- A floor scrubber presses its brush deck down with one compression spring. This part is the fixed abutment above that spring.
- Datum: the spring's upright axis.
- Spring: 48 mm outside diameter, pushing up on the part with 384 N at rest and 944 N at full travel.
- Two upright steel towers, 8 mm thick, carry the part. Their inner faces stand 25 mm either side of the axis. Each ends in a centred tab 30 mm long and 6 mm high.
- A 12 mm guide pin on the axis slides up through the part by 35 mm. During assembly its 18 mm head must pull against the top face to draw the spring up.
- Indoors, above the splash zone.
- 300 a year.

944 N over a short span suits a flat plate: 8 mm S235, laser-cut, welded to the towers and powder-coated with them.

Taken as a point load over the 58 mm between the towers' middles, the moment is 944 x 58 / 4 = 13.7 N m. The weakest section is at the guide hole, where 56 - 12.5 = 43.5 mm of width remains. The stress there is about 30 MPa.

The two slots are 8.4 x 30.4 mm, 0.4 over the tabs, so the towers place the plate for welding without a fixture. The 86 x 56 mm outline leaves nearly 10 mm outside each slot and 13 mm at its ends.

The 12.5 mm hole lets the guide slide freely but stops its 18 mm head, so tightening the guide compresses the spring against this plate.

The model, in OpenSCAD:

```openscad
// Spring bridge.

$fn = 96;

PLATE = 8;
FORK_X = 25;
TAB_L = 30;
TAB_PLAY = 0.4;
PIVOT_D = 12;
SIDES = [-1, 1];

SIZE = [86, 56];
CORNER_R = 6;
eps = 0.01;

// An outline with its corners rounded.
module outline(size, radius) {
    offset(r = radius)
        square([size[0] - 2 * radius, size[1] - 2 * radius], center = true);
}

module tab_slots(size, x) {
    for (s = SIDES)
        translate([s * x, 0])
            square([size[0] + TAB_PLAY, size[1] + TAB_PLAY], center = true);
}

// A flat piece: its outline less holes and windows.
linear_extrude(height = PLATE)
    difference() {
        outline(SIZE, CORNER_R);
        tab_slots([PLATE, TAB_L], FORK_X + PLATE / 2);
        circle(d = PIVOT_D + 0.5);
    }
```
